For a two-channel peristaltic pump head I need the side plate next to the pump box. It carries one end of the rotor, which turns at up to 100 rpm. Pump tubes leak acid sooner or later.

Datum: shaft axis at the box's front; x right, y up, z to the user.
- The plate lies between z 3 (adapter) and z 12 (first tube cartridge)
- Bearing 698, 8 x 19 x 6
- Rotor flange, 38 across, from z 10.5 to 12
- Motor's coupling, 16 across, which drives the rotor from behind and ends at z 3.5
- Steel sleeves at (±32.5, -12.5): 5.5 across, with a collar 7.5 across and 1.5 thick that ends at z 12. They take all the clamping force
- Latch rod: 3 mm stub, 8.5 long, at (41, -1.7)
- Fingers must reach the cartridges' tops, up to y 54.5, and their latch tails near (42, -24)

200 a year.

Since the sleeves carry the clamping, the plate needs no strength in that direction and won't creep. That allows PVC, which acid doesn't harm, milled from plate on both sides to the full 9 mm.

The depth is used up exactly. A recess 39 across and 2 deep lets the rotor's flange turn inside the plate, so the rollers can span the whole gap. Behind it the bearing is pressed into an 18.94 bore, 6 deep, which leaves a 1 mm shoulder with a 17 mm hole.

The sleeves are pressed into 5.45 holes, and their collars sink into 7.7 recesses, flush with the inner face.

The outline is 88 x 60. Its top, at y 25.5, leaves the cartridges standing out to be gripped. The lower right corner is cut off at a slant, so the latch tails project where a finger can pull them.

The part in build123d (millimetres):

```python
"""Head rear plate."""

from build123d import *

RIGHT = (1, 0, 0)
BACK = (0, 1, 0)
DOWN = (0, 0, -1)


def both(half, middle=0):
    return middle - half, middle + half


LEAD_IN = 0.4
PVC_GRIP = 0.05
ADAPTER = 3
HEAD_PLATE = 9
HEAD_RECESS = 2
HEAD_SEAT = 18.94
HEAD_REAR = ADAPTER + HEAD_PLATE
HEAD_OUTLINE = [(-44, 25.5, 3), (-44, -34.5, 3), (8.5, -34.5, 2), (8.5, -25.5, 2), (26.5, -25.5, 2), (44, -9.5, 2), (44, 25.5, 3)]
HEAD_SCREW_XY = [(x, -12.5) for x in both(32.5)]
HEAD_SPACER_D = 5.5
LATCH_XY = (41, -1.7)
LATCH_STUB = 3
HEAD_COLLAR = (7.5, 1.5)
ROTOR_RIM = 38


def facing(point, way):
    """A place whose -z points along way: how a screw sits, and how a hole is drilled."""
    return Plane(point, x_dir=BACK if way[0] else RIGHT, z_dir=-Vector(way)).location


def rod(points, way, d, long, mode=Mode.ADD):
    with Locations(*[facing(p, way) for p in points]):
        Cylinder(d / 2, long, align=(Align.CENTER, Align.CENTER, Align.MAX), mode=mode)


def drill(points, way, d, deep):
    rod(points, way, d, deep, Mode.SUBTRACT)


def seat(point, way, d, deep):
    """A bore for a bearing or a pilot, with its lead-in."""
    drill([point], way, d, deep)
    with Locations(facing(point, way)):
        Cone(d / 2, d / 2 + LEAD_IN, LEAD_IN, align=(Align.CENTER, Align.CENTER, Align.MAX), mode=Mode.SUBTRACT)


def outline(corners, mode=Mode.ADD):
    """A polygon through (u, v) or (u, v, corner radius)."""
    with BuildSketch() as shape:
        turning = sum(a[0] * b[1] - a[1] * b[0] for a, b in zip(corners, corners[1:] + corners[:1]))
        Polygon(*[c[:2] for c in corners[:: 1 if turning > 0 else -1]], align=None)
        for c in corners:
            if len(c) == 3:
                fillet(shape.vertices().sort_by_distance((*c[:2], 0))[0], c[2])
    add(shape.sketch, mode=mode)


def at_z(points, z):
    return [(*p[:2], z) for p in points]


def head_plate(inner, way, barrel):
    """A side plate of the head, from its inner face outward; barrel is the size of the two steel sleeves that are pressed into it."""
    with BuildSketch(Plane.XY.offset(inner)) as shape:
        outline(HEAD_OUTLINE)
    extrude(shape.sketch, HEAD_PLATE, dir=way)
    drill([(0, 0, inner)], way, ROTOR_RIM + 1, HEAD_RECESS)
    seat((0, 0, inner + way[2] * HEAD_RECESS), way, HEAD_SEAT, 6)  # bearing 698, pressed in
    drill([(0, 0, inner)], way, 17, HEAD_PLATE)
    drill(at_z(HEAD_SCREW_XY, inner), way, HEAD_COLLAR[0] + 0.2, HEAD_COLLAR[1])
    drill(at_z(HEAD_SCREW_XY, inner), way, barrel - PVC_GRIP, HEAD_PLATE)
    drill(at_z([LATCH_XY], inner), way, LATCH_STUB + 0.1, HEAD_PLATE)


with BuildPart() as plate:
    head_plate(HEAD_REAR, DOWN, HEAD_SPACER_D)

result = plate.part
```
